Design the lid of a control box with 230 V inside, on a machine in an oily moulding shop; 600 a year. The box is folded steel, 116 × 252 mm outside, with M3 threads in its two short walls, 36 mm either side of the centre line and 5 mm below the open rim. From the centre of the rim (x across, z along the height) the lid carries a snap-in rocker switch for a 12.9 × 19.2 mm opening at x 25, z 95, a fuse holder with an M12 neck at x 25, z 54, and a pressed-in M4 earth stud at x 42, z 33.

A shallow folded tray suits a folded box, and needs only a laser and a brake. I use 1.21 mm DC01, powder coated.

The four skirts are 12 mm deep and reach over the rim, so drips run past the joint. I leave 0.3 mm a side all round, for paint and bending error, which makes the lid 255.02 mm high outside. At the short walls 0.15 mm would give the screws less gap to pull shut, but powder coat takes about 0.07 mm on the lid and as much on the painted box. That would leave nothing for bending error, and the lid might not go on. With 0.3 mm, about 0.16 mm is left after painting, and the screws pull that shut. The corners stay as open seams and need no welding. But each leaves a hole about 2.4 mm square at the bends, and the upper two would let drips in to the 230 V, so I have those two filled with silicone sealant after coating, along with the narrow seam that runs on from each to the skirts' edge. The sealant is wiped flush inside and cures before the lid goes on, so the lid still comes off. The box is folded with the same open corners, so I ask its designer to have its upper two sealed in the same way, from the back to the rim.

Four 3.4 mm holes in the short skirts meet the box's threads, which keeps the face free for the controls. The fuse holder gets a 12.2 mm hole. The earth stud has its own 4 mm hole, because a painted lid held by four screws is no sure earth path.

CAD program (FreeCAD, mm):

```python
"""Box lid. The centre of the box's rim lies at x 0, y 108.5, z 387; y points out of the box, z up, and x to the left as seen from outside."""

import FreeCAD as App
import Part
from FreeCAD import Vector

PX = Vector(1, 0, 0)
PY = Vector(0, 1, 0)
PZ = Vector(0, 0, 1)
BOTH = (-1, 1)
CLEARANCE = {3: 3.4, 4: 4.5, 5: 5.5, 6: 6.6, 8: 9, 10: 11}
BOX_W, BOX_H, BOX_Z, BOX_T, LID_Y, LID_SKIRT = 116, 252, 387, 1.21, 111, 12
LID_SCREW_X = 36
LID_SCREW_Y = 103.5
SWITCH_AT = (25, 482)
FUSE_AT = (25, 441)
LID_EARTH_AT = (42, 420)


def fold(half, reach, depth):
    """A 90 degree bend with an inside radius of one thickness, and its flange, on the +y side of a sheet on XY.
    The bend is 2 * half long; the flange's outside lies at y = reach and its rim at z = depth."""
    y = reach - 2 * BOX_T
    edge = Part.Face(Part.makePolygon([
        Vector(-half, y, 0), Vector(half, y, 0),
        Vector(half, y, BOX_T), Vector(-half, y, BOX_T), Vector(-half, y, 0)]))
    bend = edge.revolve(Vector(0, y, 2 * BOX_T), PX, 90)

    right = [(half, 2 * BOX_T), (half + 1, 2 * BOX_T + 1.5), (half + 1, depth)]
    corners = right + [(-x, z) for x, z in reversed(right)]
    points = [Vector(x, reach, z) for x, z in corners]
    flange = Part.Face(Part.makePolygon(points + points[:1])).extrude(Vector(0, -BOX_T, 0))
    rim_corners = [e for e in flange.Edges
                   if abs(e.CenterOfMass.z - depth) < 0.01
                   and abs(abs(e.CenterOfMass.x) - half - 1) < 0.01]
    return [bend, flange.makeFillet(1, rim_corners)]


def folded_tray(floor, width, height, depth):
    """A tray of outside sizes width x height x depth on the placement floor, with open corner seams."""
    w, h = width / 2 - 2 * BOX_T, height / 2 - 2 * BOX_T
    sheet = Part.makeBox(2 * w, 2 * h, BOX_T, Vector(-w, -h, 0))
    sides = []
    for half, reach, turn in [(w, height / 2, 0), (h, width / 2, 90), (w, height / 2, 180), (h, width / 2, 270)]:
        sides += [s.rotated(Vector(0, 0, 0), PZ, turn) for s in fold(half, reach, depth)]
    return sheet.multiFuse(sides).removeSplitter().transformed(floor.toMatrix())


over = 2 * BOX_T + 0.6  # 0.3 a side, for paint and bending error

# After coating, the two upper corners are filled with silicone sealant
floor = App.Placement(Vector(0, LID_Y, BOX_Z), App.Rotation(PX, 90))
lid = folded_tray(floor, BOX_W + over, BOX_H + over, LID_SKIRT)

# Lid screws, through the lower and upper flanges
length = BOX_H + over + 2
cuts = [Part.makeCylinder(CLEARANCE[3] / 2, length, Vector(s * LID_SCREW_X, LID_SCREW_Y, BOX_Z - length / 2), PZ)
        for s in BOTH]

# Switch, fuse and earth screw, through the floor
low = LID_Y - 2 * BOX_T
cuts.append(Part.makeBox(12.9, 3 * BOX_T, 19.2, Vector(SWITCH_AT[0] - 12.9 / 2, low, SWITCH_AT[1] - 19.2 / 2)))
cuts.append(Part.makeCylinder(12.2 / 2, 3 * BOX_T, Vector(FUSE_AT[0], low, FUSE_AT[1]), PY))
cuts.append(Part.makeCylinder(4 / 2, 3 * BOX_T, Vector(LID_EARTH_AT[0], low, LID_EARTH_AT[1]), PY))

result = lid.cut(cuts)
Part.show(result)
```
